This removable panel closes the left side of a machine's base cabinet and lets cooling air through. The opening is 1,500 mm wide and 550 mm high; from its middle, 30 mm square tabs with M5 threads stand in the corners at (±735, ±260), 1 mm behind the frame's outer face. A 120 mm fan, held by M4 screws on a 105 mm square, mounts on the inside at (−560, 60), and the air inlet belongs at (560, −60). It carries only the fan's 150 g and passing knocks, indoors, and 240 are made each year. The cabinet holds 220 V equipment, so the panel has its own earth wire, which goes on an M5 stud on the inside at (380, −180).

A large, lightly loaded sheet should get its stiffness from folds. I use 1 mm DC01, laser-cut, folded and powder coated. At 1,496 × 546 mm it leaves a 2 mm gap all round, and 1 mm is also the depth at which the tabs stand, so the panel finishes flush.

All four edges have 20 mm flanges. These stop 36 mm short of the corners, which stay flat to lie on the 30 mm tabs. The corner holes are 6.6 mm for M5 screws, so the panel can be shifted to even its gaps.

Screws through painted sheet make no sure earth. An M5 × 12 stud is therefore welded to the inside at (380, −180) before coating, and the stud and the sheet round it are masked from the powder. The stud is a bought part and isn't in the program below.

The fan's grille and the inlet are the same pattern: ten slots of 90 × 5 mm at 10 mm pitch, cut with the outline. One pattern has about 44 cm² of open area. No separate grille is needed.

The part in FreeCAD (millimetres):

```python
"""Left panel."""

import FreeCAD as App
import Part
from FreeCAD import Vector

BACK = Vector(0, 1, 0)
CLEARANCE = {3: 3.4, 4: 4.5, 5: 5.5, 6: 6.6, 8: 9}


def pm(half, middle=0):
    return middle - half, middle + half


def grid(xs, ys, zs):
    xs, ys, zs = ([v] if isinstance(v, (int, float)) else v for v in (xs, ys, zs))
    return [Vector(x, y, z) for x in xs for y in ys for z in zs]


DEPTH = 1600
DECK = 760
DECK_T = 5
FRAME_Z = 105
TUBE = 50
FRAME_TOP = DECK - DECK_T
BAY_H = FRAME_TOP - FRAME_Z - 2 * TUBE
SKIN, FLANGE, PANEL_GAP, PANEL_EAR = 1, 20, 2, 36
TAB = 30
SIDE_PANEL = DEPTH / 2 - TUBE
FAN_AT = Vector(-560, 0, 60)
FAN_SCREWS = grid(pm(52.5), 0, pm(52.5))  # 120 mm fan


def holes(d, points, way, depth):
    return [Part.makeCylinder(d / 2, depth, p, way) for p in points]


def folded(out, depth, t, radius, z):
    """The section of a flange that is bent up from the sheet, with that inside radius."""
    outer = radius + t
    x, y = out - outer, outer  # centre of the bend
    c = 0.5 ** 0.5
    a, b = Vector(x, 0, z), Vector(out, y, z)
    e, f = Vector(out - t, y, z), Vector(x, t, z)
    top_out, top_in = Vector(out, depth, z), Vector(out - t, depth, z)
    edges = [
        Part.Arc(a, Vector(x + outer * c, y - outer * c, z), b).toShape(),
        Part.makeLine(b, top_out),
        Part.makeLine(top_out, top_in),
        Part.makeLine(top_in, e),
        Part.Arc(e, Vector(x + radius * c, y - radius * c, z), f).toShape(),
        Part.makeLine(f, a),
    ]
    return Part.Face(Part.Wire(edges))


def pan(x, z, depth=FLANGE, t=SKIN, ear=PANEL_EAR):
    """A sheet on y = 0 with four flanges folded toward +y; they stop short and the corners stay flat."""
    bend = 2 * t
    sizes = (x, z)
    sheet = Part.makeBox(2 * x, t, 2 * z, Vector(-x, 0, -z))
    cuts, flanges = [], []
    for k in range(4):
        out, half = sizes[k % 2], sizes[1 - k % 2]
        reach = half - ear
        strips = [
            Part.makeBox(bend, t, 2 * reach, Vector(out - bend, 0, -reach)),
            Part.makeBox(3 * t, t, 2 * t, Vector(out - 3 * t, 0, reach)),
            Part.makeBox(3 * t, t, 2 * t, Vector(out - 3 * t, 0, -reach - 2 * t)),
        ]
        flange = folded(out, depth, t, t, -reach).extrude(Vector(0, 0, 2 * reach))
        cuts += [s.rotated(Vector(0, 0, 0), Vector(0, 1, 0), 90 * k) for s in strips]
        flanges.append(flange.rotated(Vector(0, 0, 0), Vector(0, 1, 0), 90 * k))
    return sheet.cut(cuts).fuse(flanges).removeSplitter()


def panel_corners(half):
    return grid(pm(half - TAB / 2), 0, pm((BAY_H - TAB) / 2))


def base_panel(half):
    sheet = pan(half - PANEL_GAP, BAY_H / 2 - PANEL_GAP)
    return sheet.cut(holes(CLEARANCE[6], panel_corners(half), BACK, SKIN))


def slot(middle, length, width):
    """A slot along x through the sheet."""
    r = width / 2
    s = length / 2 - r
    a, b = middle + Vector(-s, 0, -r), middle + Vector(s, 0, -r)
    c, d = middle + Vector(s, 0, r), middle + Vector(-s, 0, r)
    edges = [
        Part.makeLine(a, b),
        Part.Arc(b, middle + Vector(s + r, 0, 0), c).toShape(),
        Part.makeLine(c, d),
        Part.Arc(d, middle + Vector(-s - r, 0, 0), a).toShape(),
    ]
    return Part.Face(Part.Wire(edges)).extrude(Vector(0, SKIN, 0))


panel = base_panel(SIDE_PANEL)
panel = panel.cut(holes(CLEARANCE[4], [FAN_AT + p for p in FAN_SCREWS], BACK, 10))

# fan grille and air inlet
slots = []
for at in (FAN_AT, Vector(-FAN_AT.x, 0, -FAN_AT.z)):
    for i in range(10):
        slots.append(slot(at + Vector(0, 0, 10 * (i - 4.5)), 90, 5))
panel = panel.cut(slots)

result = panel
Part.show(result)
```
